A toy drone of up to 170 g stands on two legs, one each side, and you're designing that leg. Measure from the craft's centre and the ground.

Each leg hangs from two vertical sockets at x 35.8, y +35.8 and −35.8. A socket is a bore of 4.1 mm at its mouth at z 48, narrowing by 0.6° a side up to z 55. The mouth has a tapered lead-in, and above the bore there are 3 mm of free height. The leg has to push in by hand without tools or loose fasteners, hold in flight, and come out again with a firm pull.

The belly is at z 38, and the craft should stand at least 70 mm wide on grass or carpet. Worst case is a 1 m fall that lands on one leg, about 1.7 J. We'll need 200,000 a year.

A stiff leg would pass the fall straight into its sockets, so this one is a slender polypropylene loop, 3.7 x 3.4 mm in section, that can bend. Whether it takes all 1.7 J has to be tested.

The loop drops from both sockets, leans out to about x 44 and runs back to a straight runner at x 39.5, which puts the pair 79 mm apart. Joining front and rear leg by a runner keeps them from digging into grass.

Each end is a 4 mm peg, split by a 1.1 mm slit. Its barbs stand 0.4 proud and snap over the socket's top. Each prong bends by 0.35 mm over 5.3. Its section is a segment of a circle, with the outer face 0.83 mm from the neutral axis, so the strain is 3 x 0.83 x 0.35 / 5.3² = 3.1%, which polypropylene takes repeatedly. The barb's underside is a ramp, so a firm pull frees it.

The slit runs sideways, so the whole leg is moulded with a sideways pull and no slides.

CAD program (build123d, mm):

```python
"""Skid. The left loop; turned about z it is the right one."""

from math import copysign, cos, pi, radians, sin, tan
from build123d import *

DRAFT = 1.0
SKID_ROOT, SKID_Z, SKID_SIZE = 35.8, 48, (3.7, 3.4)
SKID_PEG, SKID_PEG_L, SKID_BARB, SKID_SLIT = 4, 7, 0.4, (1.1, 50)  # a split peg whose barb snaps over its socket's top
SKID = [(SKID_ROOT, SKID_ROOT, SKID_Z - 0.5), (38.7, 37.6, 39), (41.9, 40.8, 26), (43.6, 43.4, 13), (43.7, 44, 6), (42.8, 41.2, 2.6), (41.9, 38.2, 1.8), (40.8, 34.5, 1.7), (39.6, 26, 1.7), (39.5, 13, 1.7), (39.5, 0, 1.7)]


def lean(height, draft=DRAFT):
    return abs(height) * tan(radians(draft))


def peg(x, y, z0, z1, d, draft=DRAFT, plane=Plane.XY):
    """A round boss or core pin, d across at z0 and narrowing toward z1."""
    foot = Plane(plane.from_local_coords((x, y, z0)), x_dir=plane.x_dir, z_dir=plane.z_dir * copysign(1, z1 - z0))
    if not draft:
        return Solid.make_cylinder(d / 2, abs(z1 - z0), foot)
    return Solid.make_cone(d / 2, d / 2 - lean(z1 - z0, draft), abs(z1 - z0), foot)


def prism(points, z0, z1, draft=DRAFT, radius=0, plane=Plane.XY):
    """A polygon at z0, its corners rounded by radius, narrowing toward z1."""
    with BuildPart() as part:
        with BuildSketch(plane.offset(z0)) as outline:
            turn = sum(a[0] * b[1] - a[1] * b[0] for a, b in zip(points, [*points[1:], points[0]]))
            Polygon(*(points if turn > 0 else points[::-1]), align=None)
            if radius:
                fillet(outline.vertices(), radius)
        face = outline.sketch.face()
        extrude(face if z1 > z0 else -face, abs(z1 - z0), taper=draft)
    return part.part.solid()


def oblong(x, y, length, width):
    return [(x + i * length / 2, y + j * width / 2) for i, j in ((-1, -1), (1, -1), (1, 1), (-1, 1))]


def turned(points, radii=()):
    """A profile (r, z) revolved about z; radii: (number of the corner, fillet)."""
    with BuildPart() as part:
        with BuildSketch(Plane.XZ) as profile:
            with BuildLine():
                Polyline(*points, close=True)
            make_face()
            for k, radius in radii:
                fillet(profile.vertices().sort_by_distance((*points[k], 0))[0], radius)
        revolve(axis=Axis.Z)
    return part.part.solid()


def ring(points):
    """A smooth closed curve through the points."""
    return Wire([Edge.make_spline([Vector(p) for p in points], periodic=True, parameters=list(range(len(points) + 1)))])


def oval(half_width, half_height, fullness, count=16):
    """Points round an oval, from its side; fullness 2 is an ellipse, 4 nearly square."""
    bulge = lambda v: copysign(abs(round(v, 9)) ** (2 / fullness), v)
    return [(half_width * bulge(cos(2 * pi * k / count)), half_height * bulge(sin(2 * pi * k / count))) for k in range(count)]


def skid_peg():
    """A skid's peg on the z axis: two barbed prongs, whose backs are ramps, so that a firm pull frees it."""
    top = SKID_Z + SKID_PEG_L + 0.05
    r = SKID_PEG / 2 - lean(top - SKID_Z, 0.6)
    with BuildPart() as part:
        add(turned([(0, top), (r, top), (r + SKID_BARB, top + 0.3), (r + SKID_BARB, top + 0.6), (r - 0.5, top + 2.1), (0, top + 2.1)]))
        add(prism(oblong(0, 0, 2.2, 2 * SKID_PEG), top, top + 3, 0), mode=Mode.INTERSECT)
        add(peg(0, 0, SKID_Z, top, SKID_PEG, 0.6))
        add(prism(oblong(0, 0, 2 * SKID_PEG, SKID_SLIT[0]), SKID_SLIT[1], top + 3, 0), mode=Mode.SUBTRACT)
    return part.part.solid()


def skid_line():
    points = SKID + [(x, -y, z) for x, y, z in SKID[-2::-1]]
    return Edge.make_spline([Vector(p) for p in points], tangents=[Vector(0.3, 0, -1), Vector(-0.3, 0, 1)])


line, sections = skid_line(), []
for k in range(61):
    way = line % (k / 60)
    across = Plane(line @ (k / 60), x_dir=(1, 0, 0), z_dir=(0, way.Y, way.Z))
    sections.append(ring([across.from_local_coords(p) for p in oval(SKID_SIZE[0] / 2, SKID_SIZE[1] / 2, 2.8, 12)]))
with BuildPart() as skid:
    add(Solid.make_loft(sections))
    for y in (-SKID_ROOT, SKID_ROOT):
        add([peg(SKID_ROOT, y, SKID_Z - 1.1, SKID_Z, SKID_PEG + 1.6, 0), skid_peg().moved(Pos(SKID_ROOT, y, 0))])

result = skid.part
```
